A small paint cup has to hang over a track from the elbow of a wooden figure standing behind it. Design the beam that carries it. Datum: y 0 at the track's middle, rising to the rear; z 0 at elbow height; mm.

- The elbow is two pairs of flat sticks, at y 111–115 and 205–209. The sticks are 10 wide and cross at z 0. Toward the body, the inner stick of each pair rises at 40° and the outer one falls at 32°. The beam's middle plane is 5 on the body side of the crossing.
- The cup hangs on a 1 mm string at y 12 and weighs 0.3 N full.
- A rocker turns beside the beam on a 3 mm screw at y 150, z 12, pulled down with about 1 N.
- Two 1 mm cords run back along the top and down at y 219 into a cord lock, whose top is at z 2.

We need one a year, for indoor use.

Loads are tiny, but the cup hangs about 100 mm in front of its nearest support. I use a flat beam of 5 mm plywood on edge, from y 6 to 225, cut by laser.

Two notches, 4.2 mm wide, drop over the stick pairs and are glued. Their roofs are at z 12.8, where the rising stick touches the beam's far face: 5 / cos 40° + 7.5 × tan 40°. That leaves 7.2 mm of wood above, and the cup's weight bends it with 0.3 × 99 / (5 × 7.2² / 6) = 0.7 MPa.

Between the sticks the beam is 18 mm deep, which leaves room for the rocker's 3.4 mm hole. Toward the tip, where the bending dies out, it narrows to 10 mm.

The strings pass through holes drilled down through the edge at y 12 and 219. The one at y 12 is 2 mm and leaves 1.5 mm of wood on both sides. At y 219 two 1 mm cords would fill a 2 mm hole with no play, and would drag or jam when the cup is hauled up or let down. That hole is therefore 2.5 mm, which leaves 1.25 mm of wood on both sides.

The part in CadQuery (millimetres):

```python
"""Jib. Notched over the left elbow's sticks. The cup hangs from its tip, and both strings end in the cord lock under its heel.

Drawn flat: x here is the brief's y, y is the brief's z, and the thickness runs along z from 0 to 5."""

from math import cos, radians, tan
import cadquery as cq

PLY = 5
PLAY = 0.2  # of a pair of sticks in its notch
STRING_HOLE_D = 2
LOCK_STRINGS_HOLE_D = 2.5  # two 1 mm cords run side by side to the cord lock
TOWER_FRONT = 115
TOWER_W = 90
TOWER_REAR = TOWER_FRONT + TOWER_W
STICK_W = 10
STICK_T = 2
ELBOW_Z = 445
UPPER_ARM_ANGLE = 40
JIB_IN, JIB_FRONT, JIB_KNEE, JIB_REAR = 5, 6, 100, 225
JIB_TIP, JIB_BODY = (-4, 6), (2, 20)  # underside and top, over the elbow
CUP_Y, LOCK_Y = 12, 219  # the tipped cup's lip is over the track's middle
ROCKER_Y = 150
ROCKER_Z = ELBOW_Z + 12
M3_HOLE_D = 3.4


def notches_across(part, spans, y0, y1):
    """Takes notches or slots out of the part, in a row along x."""
    for a, b in spans:
        notch = (
            cq.Workplane("XY")
            .center((a + b) / 2, (y0 + y1) / 2)
            .rect(b - a + PLAY, abs(y1 - y0))
            .extrude(PLY)
        )
        part = part.cut(notch)
    return part


JIB_SEAT = STICK_W / 2 / cos(radians(UPPER_ARM_ANGLE)) + (JIB_IN + PLY / 2) * tan(radians(UPPER_ARM_ANGLE))
JIB_HOLES = [(CUP_Y, JIB_TIP[0], STRING_HOLE_D), (LOCK_Y, JIB_BODY[0], LOCK_STRINGS_HOLE_D)]

(tip_low, tip_top), (low, top) = JIB_TIP, JIB_BODY
jib = (
    cq.Workplane("XY")
    .polyline([
        (JIB_FRONT, tip_low),
        (2 * CUP_Y, tip_low),
        (JIB_KNEE, low),
        (JIB_REAR, low),
        (JIB_REAR, top),
        (JIB_KNEE, top),
        (2 * CUP_Y, tip_top),
        (JIB_FRONT, tip_top),
    ])
    .close()
    .extrude(PLY)
)
jib = notches_across(
    jib,
    [(TOWER_FRONT - 2 * STICK_T, TOWER_FRONT), (TOWER_REAR, TOWER_REAR + 2 * STICK_T)],
    low,
    JIB_SEAT,
)
jib = (
    jib.faces(">Z")
    .workplane(origin=(0, 0, 0))
    .pushPoints([(ROCKER_Y, ROCKER_Z - ELBOW_Z)])
    .hole(M3_HOLE_D)
)
for y, z, d in JIB_HOLES:
    jib = jib.cut(cq.Workplane("XZ", origin=(y, z, PLY / 2)).circle(d / 2).extrude(-(top - z)))

result = jib
```
